At each end of an enclosed slide, a 20 mm wide sealing belt turns round two rollers. This part carries both on the body's end. Datums: the body's end face, its centre plane and its base.

- Fixing: M3 threads at ±20 mm, 9 mm high. The body's floor is 15 mm thick; from 23 mm up, the body is hollow inside ±26.5 mm.
- Rollers: 15 mm diameter with a 0.8 mm belt outside, on axles whose shoulders are 23 mm apart.
- Lower axle: 8.5 mm out, 20.3 mm high, fixed by an M2.5 screw in each end.
- Upper axle: 8.5 mm out, 53.7 mm high, with 4.8 mm plain ends. It must move 3 mm inward and 4 mm outward, each side on its own, by M2.5 screws at ±15 mm.
- Belt tension 20 N.
- The end cap leaves 27 mm of depth within ±20 mm, 23 mm beside that, and only 19 mm anywhere below 17 mm high. Its screw pillars stand outside ±25 mm below 22 mm, and outside ±22.8 mm above 53 mm.
- 600 a year.

Two cheeks 23 mm apart must hold one axle still and let the other slide. A hat section in 1.5 mm steel gives both cheeks, a web and two feet from one blank with four bends, so it is laser-cut, folded and zinc-plated.

The lower axle is screwed between the cheeks through 2.9 mm holes. The upper axle simply rests on the cheeks' top edges, at 53.7 − 2.4 = 51.3 mm. The belt pulls it down and inward, so it needs no slots. Two ears on top of the web take the draw screws that pull it outward. Their neck is narrowed to 19.4 mm to stay clear of the bends.

The web's inner face is 21.5 mm out. With the upper roller fully outward, the belt reaches 8.5 + 4 + 8.3 = 20.8 mm and still clears it. The feet widen to 58.6 mm between the cap's pillars, so they bear on the body's side walls.

The model, in build123d:

```python
"""Roller bracket."""

from math import dist
from build123d import *

CLEAR = {2: 2.2, 2.5: 2.9, 3: 3.4, 4: 4.5, 5: 5.5}
BODY_H = 64
LIP_Z = BODY_H - 1.7
SHEET_T = 1.5
TAB_R = 2.5
BEND_RELIEF = 0.8
SEAL_T = 0.8
SEAL_TOP = LIP_Z - 0.3
SEAL_BOTTOM = 12
ROLLER_D = 15
ROLLER_OUT = 8.5
ROLLER_Z = (SEAL_BOTTOM + SEAL_T + ROLLER_D / 2, SEAL_TOP - SEAL_T - ROLLER_D / 2)
AXLE_L = 23
DRAW_Y = 15
AXLE_END_D = 4.8
YOKE_H, YOKE_Z, YOKE_W = 23, (4, ROLLER_Z[1] - AXLE_END_D / 2), 58.6  # the upper axle slides on the cheeks' top edges
WEB_Z, CHEEK_L, EAR_W, EAR_Z = (18, 48.5), 13.5, 37, (50, 58)
EAR_NECK = AXLE_L / 2 + SHEET_T - TAB_R - BEND_RELIEF
YOKE_FOOT = [(24, YOKE_Z[0], 1), (24, 23, 1), (YOKE_W / 2, 23, 1), (YOKE_W / 2, 48.5, 1), (22, 48.5, 1), (22, YOKE_Z[1], 1)]  # between the cap's bosses
YOKE_SCREWS = [(y, 9) for y in (-20, 20)]
BELOW = (Align.CENTER, Align.CENTER, Align.MAX)
WAYS = {"+X": (1, 0, 0), "-X": (-1, 0, 0), "+Y": (0, 1, 0), "-Y": (0, -1, 0), "+Z": (0, 0, 1), "-Z": (0, 0, -1)}


def outline(corners):
    """A sketch through the corners, each rounded by its own radius."""
    with BuildSketch() as sketch:
        with BuildLine():
            Polyline([corner[:2] for corner in corners], close=True)
        make_face()
        for radius in {corner[2] for corner in corners} - {0}:
            spots = [corner[:2] for corner in corners if corner[2] == radius]
            fillet([v for v in sketch.vertices() if any(dist((v.X, v.Y), spot) < 1e-6 for spot in spots)], radius)
    return sketch.sketch


def both_sides(half):
    return half + [(-y, z, radius) for y, z, radius in reversed(half)]


def span(first, second, radius=0):
    """A rectangle between two pairs of limits."""
    (a0, a1), (b0, b1) = first, second
    return outline([(a0, b0, radius), (a1, b0, radius), (a1, b1, radius), (a0, b1, radius)])


def across(x):
    """The plane square to the travel at x; its sketches read (Y, Z)."""
    return Plane.YZ.offset(x)


def facing(way, *points):
    """Places whose z axis points the given way."""
    return [Plane(point, x_dir=(0, 1, 0) if "X" in way else (1, 0, 0), z_dir=WAYS[way]).location for point in points]


def holes(places, diameter, depth):
    with Locations(*places):
        Cylinder(diameter / 2, depth, align=BELOW, mode=Mode.SUBTRACT)


def bent(path, radius):
    """The section of a sheet with square bends; the metal lies to the left of the path."""
    points = [Vector(point) for point in path]
    ways = [(b - a).normalized() for a, b in zip(points, points[1:])]
    near, far = [], []
    for point, before, after in zip(points, ways[:1] + ways, ways + ways[-1:]):
        turn = round(before.cross(after).Z)
        other = point + Vector(0, 0, SHEET_T).cross(before + after if turn else before)
        radii = {1: (radius, radius - SHEET_T), -1: (radius - SHEET_T, radius), 0: (0, 0)}[turn]
        near.append((point.X, point.Y, radii[0]))
        far.append((other.X, other.Y, radii[1]))
    return outline(near + far[::-1])


def draw_ears():
    """The top of the roller bracket's web, with a hole for each draw screw."""
    with BuildSketch() as sketch:
        add(outline(both_sides([(EAR_NECK, WEB_Z[1], 0), (EAR_NECK, EAR_Z[0], 0.5), (EAR_W / 2, EAR_Z[0], 1.5), (EAR_W / 2, EAR_Z[1], 1.5)])))
        with Locations((-DRAW_Y, ROLLER_Z[1]), (DRAW_Y, ROLLER_Z[1])):
            Circle(CLEAR[2.5] / 2, mode=Mode.SUBTRACT)
    return sketch.sketch


cheek, foot = AXLE_L / 2, YOKE_W / 2
web = YOKE_H - SHEET_T
with BuildPart() as part:
    extrude(bent([(0, foot), (0, cheek), (web, cheek), (web, -cheek), (0, -cheek), (0, -foot)], TAB_R), BODY_H, dir=(0, 0, 1))
    extrude(across(0) * outline(both_sides(YOKE_FOOT)), YOKE_H, both=True, mode=Mode.INTERSECT)
    for limits in ((0, WEB_Z[0]), (WEB_Z[1], BODY_H)):
        extrude(across(CHEEK_L) * span((-foot, foot), limits), YOKE_H, dir=(1, 0, 0), mode=Mode.SUBTRACT)
    extrude(across(web) * draw_ears(), SHEET_T, dir=(1, 0, 0))
    holes(facing("+Y", (ROLLER_OUT, foot, ROLLER_Z[0])), CLEAR[2.5], YOKE_W)
    holes(facing("+X", *[(SHEET_T, y, z) for y, z in YOKE_SCREWS]), CLEAR[3], SHEET_T)

result = part.part
```
